- Closes one end of the upper half of a six-sided frame that rides round a bridge stay. 12 a year.
- Datum: the stay's axis, on the split line; x across, y up.
- The stay is 140 mm across; keep 30 mm clear all round it.
- Two 10 mm side panels slope at 60 degrees, their outer faces in line with x = ±165, y = 0; they start on top of the flanges, at x = ±159.2, y = 10. A 10 mm deck closes the top, outer face at y = 144.
- Hexagonal blocks, 24 mm across flats with two flats level, join deck and panels. They are centred on (±69.2, 122) and end 0.5 mm behind the plate.
- M5 threads in the ends of panels and deck: (±142.2, 29.5), (±95.7, 110.1), (±45, 139).
- Two flange tenons lie at y 0 to 10, x = ±(119 to 147), and stand 4.8 mm into the plate's space. Each pushes up with 810 N, or 1,620 N while only one closing bolt is tight.
- Two shackles, with ends up to 16 mm thick, for lifting and for a recovery pull of 1,900 N along the stay, shared.
- Outdoors, in rain.

The plate must tie three panels together, let the stay through and hold down two tenons. All of that is flat work, so I mill it from 8 mm 6061-T6. At twelve a year nothing needs tooling.

- A half-round opening of 106 mm radius leaves 36 mm round the stay and still 38 mm of plate under the top edge.
- Each tenon gets a rebate 5 mm deep in the inner face, which leaves 0.2 mm at the tenon's end and 3 mm of plate outside. The rebate is open toward the split, and its 4 mm corner radii lie beyond the tenon's ends. At 1,620 N over 28 × 4.8 mm the edge sees 12 MPa if the load spreads evenly.
- The six screw holes are 5.5 mm, so the plate can be pressed down on the tenons before the screws are tightened.
- The 18 mm shackle holes sit at (±79, 103), with about 14 mm of metal to the opening and to the sloping edge. An edge of the corner block covers 1.4 mm of each hole from behind, which leaves 16.6 mm for the 16 mm shackle ends.

The model, in CadQuery:

```python
"""Upper end plate."""

import math
import cadquery as cq

FLATS, CORNER = 300, 165  # across the decks; from the middle to a split corner
SPLIT = 12
END_T, WALL = 8, 10
OPENING_R = 106
PANEL_SLOPE = 60
WINDOW_R = 4
SIN, COS = math.sin(math.radians(PANEL_SLOPE)), math.cos(math.radians(PANEL_SLOPE))
RISE = (FLATS - SPLIT) / 2
SIDE = RISE / SIN
DECK_HALF = CORNER - SIDE * COS
END_SCREW_UP, END_SCREW_Y = (37, 130), 45
EYE_D, EYE_Y, EYE_Z = 18, 79, 103  # holes in the upper end plates, for lifting and for the shackles of the recovery rope
FLANGE_T = 10
REBATE_Y, REBATE_DEPTH = (10, 51), 5
METRIC = {3: (0.5, 3.4, 5.5, 2.5, 6.5), 4: (0.7, 4.5, 7, 3, 8), 5: (0.8, 5.5, 8.5, 4, 9.5), 6: (1, 6.6, 10, 5, 11), 8: (1.25, 9, 13, 6, 15), 10: (1.5, 11, 16, 8, 18)}
BOTH = (-1, 1)

END_SCREWS = [(s * (CORNER - up * COS - WALL / 2 * SIN), up * SIN - WALL / 2 * COS) for s in BOTH for up in END_SCREW_UP]
DECK_END_SCREWS = [(s * END_SCREW_Y, RISE - WALL / 2) for s in BOTH]
REBATE, REBATES = (REBATE_Y[1] - REBATE_Y[0], FLANGE_T + WINDOW_R), [(s * (CORNER - sum(REBATE_Y) / 2), (FLANGE_T - WINDOW_R) / 2) for s in BOTH]  # open toward the split


def end_plate_blank():
    rebates = (
        cq.Workplane("XY", origin=(0, 0, -END_T))
        .pushPoints(REBATES)
        .rect(*REBATE)
        .extrude(REBATE_DEPTH)
        .edges("|Z")
        .fillet(WINDOW_R)
    )
    return (
        cq.Workplane("XY")
        .moveTo(OPENING_R, 0)
        .lineTo(CORNER, 0)
        .lineTo(DECK_HALF, RISE)
        .lineTo(-DECK_HALF, RISE)
        .lineTo(-CORNER, 0)
        .lineTo(-OPENING_R, 0)
        .threePointArc((0, OPENING_R), (OPENING_R, 0))
        .close()
        .extrude(-END_T)
        .cut(rebates)
        .pushPoints(END_SCREWS + DECK_END_SCREWS)
        .circle(METRIC[5][1] / 2)
        .cutBlind(-END_T)
    )


result = (
    end_plate_blank()
    .pushPoints([(s * EYE_Y, EYE_Z) for s in BOTH])
    .circle(EYE_D / 2)
    .cutBlind(-END_T)
)
```
